Design the plate that closes a carrier's hull and forms the base of its load deck.

- Datum: x forward from the middle axle, y from the centreline.
- Welded on hull walls at y ±365 and on 5 mm bulkheads at x ±150 and ±475; hull ends at x −828 and 854.
- Deck edge tubes start at y ±520, from x −570 to 634. Edge bars reach y ±560 behind them.
- Must pass from above: two equipment trays, 284 × 610 mm, centred at x ±312.5; controllers with fans, within x −630 to −505, −125 to 0 and 669 to 794, y ±288; a 70 × 348 mm resistor unit at x 532.
- Removable panels seal on it with foam and are held by M5 screws.
- Also carries sensor pods at its front corners, x 635 to 826 and y ±410 to ±566, with lamp boxes under them; camera boxes at x −638, y ±498; antenna sockets at x −772, y ±503; lashing eyes at x −698 and 618; a drone post at x 47.
- Carries 200 kg of crates, through those panels.
- Outdoors, IP55.
- 100 a year.

Trays and controllers come in through this plate, yet it must still tie walls and bulkheads together.

It is one piece of 8 mm 5052-H32, laser-cut, then drilled and tapped. Eight millimetres has room for ten turns of M5 thread, so the panels need no nuts or inserts inside a sealed hull. The threads open into the hull, so the screws go in with medium thread locker, which also seals them.

There are six hatches rather than one long opening. The lands at x ±475 and −150 are 30 to 35 mm wide and lie over bulkheads, which support both plate and seal. Six M5 holes at x 145 touch the rear face of the bulkhead at x 150, so that bulkhead is welded to the plate from its front only, in one unbroken bead laid through the tray hatch: a bead behind it would run into their threads. The tray hatches are 295 × 650 mm, so a tray passes with 5.5 mm front and rear and 20 mm at each side. All hatches have 8 mm corner radii.

The main screw lines run at y ±340, 15 mm outside the hatch edges, to press the foam close to the opening. The plate is 1,040 mm wide between the edge tubes and widens to 1,120 mm at the rear corners, where it carries the boxes and antenna sockets on tapped holes.

CAD program (CadQuery, mm):

```python
"""Top plate."""

import math
import cadquery as cq

SIDES = (-1, 1)  # right, left
PLATE = 5
HULL_Y, WALL = 365, 6  # the side plates carry the hubs
INNER_Y = HULL_Y - WALL
NOSE_X = 854
NOSE_HALF = 341
CORNER = INNER_Y - NOSE_HALF  # the hull's front corners are cut at 45 degrees
TOP_T = 8
HATCHES = ((-635, -495, 325), (-460, -165, 325), (-135, 5, 325), (165, 460, 325), (490, 585, 325), (668, 800, 300))  # from, to, half width
DECK_Y, EDGE_Y = 520, 560
DECK_REAR_X, EDGE_X = -832, (-570, 634)
MID_X = 47  # cross bar, drone post and middle rail post
BEAM_X = -698
BOSS_SPIGOT_HOLE = 16
SCREW_LINE_Y, NOSE_SCREW_X, NOSE_SCREW_Y = 340, (655, 810), 325
END_ROW = [SCREW_LINE_Y * k / 5 for k in range(-5, 6, 2)]
SUNK_SCREWS = {  # close round the hatches, so that between neighbouring screws foam at 80 kPa lifts no panel more than 0.2 of its 1 mm squeeze
    "rear": [(x, y) for x in (-645, 16) for y in END_ROW] + [(-513 + 132 * k, s * SCREW_LINE_Y) for k in range(4) for s in SIDES],
    "front": [(145, y) for y in END_ROW] + [(x, s * SCREW_LINE_Y) for x in (260, 375, 490, 594) for s in SIDES] + [(600, y) for y in (-245, 50, 150)],  # the row at x 145 touches a bulkhead, which is welded from its front only
    "nose": [(x, s * NOSE_SCREW_Y / 2) for x in NOSE_SCREW_X for s in SIDES] + [(sum(NOSE_SCREW_X) / 2, s * NOSE_SCREW_Y) for s in SIDES]}
BUTTON_SCREWS = [(x, k * NOSE_SCREW_Y) for x in NOSE_SCREW_X for k in (-1, 0, 1)]
PANEL_SCREWS = {**SUNK_SCREWS, "nose": SUNK_SCREWS["nose"] + BUTTON_SCREWS}
CLAMP_X, CLAMP_Y = (BEAM_X, 618), (-100, 295)
CLAMP_BOLTS = 94
MAST_BOLTS = 66
POD_X = (635, 826)
POD_Y = (410, 566)
POD_CHAMFER = 76
SKIRT_T = 7
POD_L, POD_W = POD_X[1] - POD_X[0], POD_Y[1] - POD_Y[0]
POD_SCREWS, POD_WAY, POD_WAY_D = ((11, 11), (11, 139), (98, 11), (98, 139)), (140, 39), 30  # from the rear inner corner
POD_ROOF_SCREWS = ((180, 11), (180, 66))  # sunk, from above, where the lamp box lies under the deck
SCANNER_BACK = 36
SCANNER_SCREWS = 50
LAMP_BOX_Y = 490
REAR_BOX_AT = (-638, 498)
REAR_BOX_PCD = 114
LID_PAIR = 24
REAR_BOX_WAY, WAY_D = (-673, 484), 21
ANTENNA_AT = (-772, 503)
SOCKET_PCD = 78
FEED_WAY_D = 34
STEREO_BOX = (-42, 46, 150, 26, 22)
CLEAR = {3: 3.4, 4: 4.5, 5: 5.5, 6: 6.6, 8: 9, 10: 11, 12: 13.5}  # ISO 273 clearance holes


def moved(corners, dx, dy):
    return [(x + dx, y + dy) for x, y in corners]


def both_sides(corners):
    """The half of an outline at +y, and its mirror image."""
    return [*corners, *[(x, -y) for x, y in corners[::-1]]]


def polar(r, angle):
    return r * math.cos(math.radians(angle)), r * math.sin(math.radians(angle))


def circle_of(pcd, count, start=0):
    return [polar(pcd / 2, start + 360 * k / count) for k in range(count)]


POD_FACET = (POD_L - POD_CHAMFER / 2, POD_W - POD_CHAMFER / 2)
REAR_BOX_SCREWS = [place for s in SIDES for place in circle_of(REAR_BOX_PCD, 4, s * LID_PAIR / 2)]
SCANNER_AT = tuple(v - SCANNER_BACK / math.sqrt(2) for v in POD_FACET)


def inside_facet(wall):
    """x + y on a pod's slanted face, moved in by wall."""
    return sum(POD_FACET) - wall * math.sqrt(2)


def pod_seat():
    """The outer edge of the deck under a pod, inside its skirt."""
    tongue, facet, step = POD_W - SKIRT_T - 1, inside_facet(SKIRT_T + 1), LAMP_BOX_Y - POD_Y[0]
    return [(POD_L, step), (facet - step, step), (facet - tongue, tongue), (0, tongue)]


def at_pod(points, side):
    return [(POD_X[0] + x, side * (POD_Y[0] + y)) for x, y in points]


def window(x, y, length, width, radius):
    """A cutter for a rectangular opening with round corners."""
    return (
        cq.Workplane("XY", origin=(x, y, 0))
        .rect(length, width)
        .extrude(TOP_T)
        .edges("|Z")
        .fillet(radius)
    )


CLAMP_HOLES = [y + s * CLAMP_BOLTS / 2 for y in CLAMP_Y for s in SIDES]
RISER_BOLTS = [(CLAMP_X[1], y) for y in CLAMP_HOLES]
SLEEVE_BOSSES = moved(circle_of(MAST_BOLTS, 2, 90), MID_X, 0) + [(BEAM_X, y) for y in CLAMP_HOLES]

pod = moved(pod_seat(), POD_X[0], POD_Y[0])
half = [(NOSE_X - PLATE, NOSE_HALF + 1), (NOSE_X, NOSE_HALF + 1), (NOSE_X, NOSE_HALF + 4), (NOSE_X - CORNER - 1, HULL_Y), (POD_X[1], HULL_Y), *pod,
        (POD_X[0], DECK_Y), (EDGE_X[0], DECK_Y), (EDGE_X[0], EDGE_Y), (DECK_REAR_X, EDGE_Y)]
plate = (
    cq.Workplane("XY")
    .polyline(both_sides(half))
    .close()
    .extrude(TOP_T)
    .edges("|Z and <X")
    .fillet(6)
)
for x0, x1, y in HATCHES:
    plate = plate.cut(window((x0 + x1) / 2, 0, x1 - x0, 2 * y, 8))
plate = plate.cut(window(NOSE_X - PLATE, STEREO_BOX[0], 48, 150, 6))  # for the stereo camera's lead

# A thread stands at its major diameter.
plate = (
    plate.faces(">Z")
    .workplane(origin=(0, 0, 0))
    .pushPoints([c for s in SIDES for c in at_pod([POD_WAY], s)])
    .hole(POD_WAY_D)
    .pushPoints([(ANTENNA_AT[0], s * ANTENNA_AT[1]) for s in SIDES])
    .hole(FEED_WAY_D)
    .pushPoints([(REAR_BOX_WAY[0], s * REAR_BOX_WAY[1]) for s in SIDES])
    .hole(WAY_D)
    .pushPoints([c for s in SIDES for c in at_pod(moved(circle_of(SCANNER_SCREWS, 2, -45), *SCANNER_AT), s)])
    .hole(4)
    .pushPoints([c for row in PANEL_SCREWS.values() for c in row] + [c for s in SIDES for c in moved(REAR_BOX_SCREWS, REAR_BOX_AT[0], s * REAR_BOX_AT[1])])
    .hole(5)
    .pushPoints([c for s in SIDES for c in moved(circle_of(SOCKET_PCD, 4), ANTENNA_AT[0], s * ANTENNA_AT[1])] + RISER_BOLTS)
    .hole(6)
    .pushPoints([c for s in SIDES for c in at_pod(POD_SCREWS, s)])
    .hole(CLEAR[5])
    .pushPoints([c for s in SIDES for c in at_pod(POD_ROOF_SCREWS, s)])
    .hole(5)
    .pushPoints(SLEEVE_BOSSES)
    .hole(BOSS_SPIGOT_HOLE)
)

result = plate
```
